Fingers must not get into the rack drive of a carriage that runs along a beam at up to 1.33 m/s. The gap to close is at the carriage's end, between its plate and the beam.

Take y from the beam's face and z from the pinion's axis. The plate's end face spans y = 40 to 55 and has M5 threads, 11 deep, at y = 47.5, z = −50 and 5. The pinion, 68 mm across, has its axis 55 mm behind that end face. Above, the rack's teeth come down to z = 30. Below, a rail's bed reaches up to z = −75. Both run the full length of the carriage's travel, so the part must clear them and the beam while moving. On the bed stands the rail, out to y = 27.5 and up to z = −80; its blocks reach up to z = −68. The carriage's other end lies 225 mm from the pinion's axis, and is open as well; at the far end of the travel it runs 125 mm past the end of the rack.

Reckon with a hand pressing at 300 N, and with adhesive that has to be scraped off. 12 a year.

The opening is flat and the threads are in one face, so a flat plate closes it down to the rail. I cut it by laser from 3 mm stainless steel 304, which can be scraped and wiped with solvent and has no coating to lose.

It spans y = 4 to 55 and z = −73 to 25. The running gaps are therefore 4 mm to the beam, 2 mm to the rail's bed and 5 mm to the rack's teeth: too small for a finger. The corners have a 3 mm radius.

This plate alone, though, doesn't keep fingers out. Below it, 12.5 mm stays open between the rail and the carriage plate, 57 mm from the pinion, where ISO 13857 asks for 120 mm; and through the carriage's other end a hand reaches the pinion, 191 mm in. So two more pieces of the same sheet are TIG welded to it, a floor below the pinion and an upright angle. They too leave 4 mm to the beam. The floor is flat, 130 × 36 mm, lies at z = −66 to −63 and clears the rail's blocks by 2 mm. The angle, 36 × 20 mm, stands on the floor's inner end and reaches up to z = 25, with its wide leg 55 mm beyond the pinion's axis and its short leg turned away from the pinion. Two M5 screws hold the short leg to the inside of the carriage plate. The welds lie on the pinion's side, so the faces that bear on the carriage plate stay flat. Where the angle stands, the rack always lies above it; on the carriage's other end it would leave a way in over its top wherever that end runs past the rack.

For the angle I ask the carriage plate's designer for two M5 threads, 10 mm deep, in the face toward the beam, at z = −50 and 5, 67 mm beyond the pinion's axis. The guard goes on before the carriage is set on its rails.

A 300 N push at the free edge acts 36 mm from the carriage plate. On the narrower section, the upright angle's 88 × 3, that gives 82 MPa and a deflection of about 0.1 mm, while the pinion is 21 mm away. In the middle of the floor, which spans 110 mm between plate and angle, the same push gives 153 MPa, where 304 yields at about 210, and takes less than 1 of the 2 mm above the rail's blocks. Two 5.5 mm holes in the plate and two in the angle take the M5 screws.

The model, in build123d:

```python
"""Pinion guard, a plate, a floor and an angle welded together, drawn on the carriage's end face: x is the brief's y + 75, y is its z + 180, and the pinion's axis lies at z = -55."""

from build123d import *

CLEAR = {4: 4.5, 5: 5.5, 6: 6.6, 8: 9, 10: 11, 12: 13.5, 16: 17.5}  # ISO 273, medium


def grid(us, vs):
    return [(u, v) for u in us for v in vs]


BEAM_W = 150
BEAM_FACE = BEAM_W / 2
STRIP_T = 8
BED_T = 2
STRIP_FACE = BEAM_FACE + STRIP_T + BED_T
SIZE_20 = dict(w=20, h=17.5, screw=5, sink=(9.5, 8.5), top=30, block=(77.5, 44), holes=(36, 32), deep=6, under=4.6)  # HGR20, HGH20CA
PLATE_T = 15
PLATE_Y = STRIP_FACE + SIZE_20["top"]
GUARD_Y = (BEAM_FACE + 4, PLATE_Y + PLATE_T)
GUARD_Z = (107, 205)
GUARD_T = 3
GUARD_SPOTS = grid([PLATE_Y + PLATE_T / 2], (130, 185))
FLOOR = (114, 114 + GUARD_T)  # 2 above the rail's blocks
ANGLE_X = (GUARD_Y[0], PLATE_Y)  # floor and angle reach from the carriage plate toward the beam
ANGLE_FOOT = 20  # the angle's short leg lies on the carriage plate
ANGLE_BACK = -110  # the angle's face toward the pinion
ANGLE_SPOTS = grid((130, 185), [ANGLE_BACK - 12])


def rectangle(us, vs, r=0, mode=Mode.ADD):
    with Locations((sum(us) / 2, sum(vs) / 2)):
        size = abs(us[1] - us[0]), abs(vs[1] - vs[0])
        RectangleRounded(*size, r, mode=mode) if r else Rectangle(*size, mode=mode)


def circles(spots, d, mode=Mode.SUBTRACT):
    with Locations(*spots):
        Circle(d / 2, mode=mode)


def angle_section(heel, way):
    """The wide leg lies at heel, and the short leg runs from there along way, 1 or -1."""
    rectangle(ANGLE_X, (heel, heel + way * ANGLE_FOOT))
    rectangle((ANGLE_X[0], ANGLE_X[1] - GUARD_T), (heel + way * GUARD_T, heel + way * ANGLE_FOOT), mode=Mode.SUBTRACT)
    for depth, r in ((GUARD_T, GUARD_T), (0, 2 * GUARD_T)):  # inside and outside of the bend
        fillet(vertices().filter_by(lambda corner: abs(corner.X - ANGLE_X[1] + depth) + abs(corner.Y - heel - way * depth) < 0.1), r)


with BuildPart() as part:
    with BuildSketch():
        rectangle(GUARD_Y, GUARD_Z, 3)
        circles(GUARD_SPOTS, CLEAR[5])
    extrude(amount=GUARD_T)
    with BuildSketch(Plane.XY.offset(ANGLE_BACK - ANGLE_FOOT)):  # floor, from under the angle to the plate
        rectangle(ANGLE_X, FLOOR)
    extrude(amount=ANGLE_FOOT - ANGLE_BACK)
    with BuildSketch(Plane.XZ.offset(-GUARD_Z[1])):  # upright angle, from its top down to the floor
        angle_section(ANGLE_BACK, -1)
    extrude(amount=GUARD_Z[1] - FLOOR[1])
    with BuildSketch(Plane.YZ.offset(PLATE_Y)):
        circles(ANGLE_SPOTS, CLEAR[5], Mode.ADD)
    extrude(amount=-GUARD_T, mode=Mode.SUBTRACT)

result = part.part
```
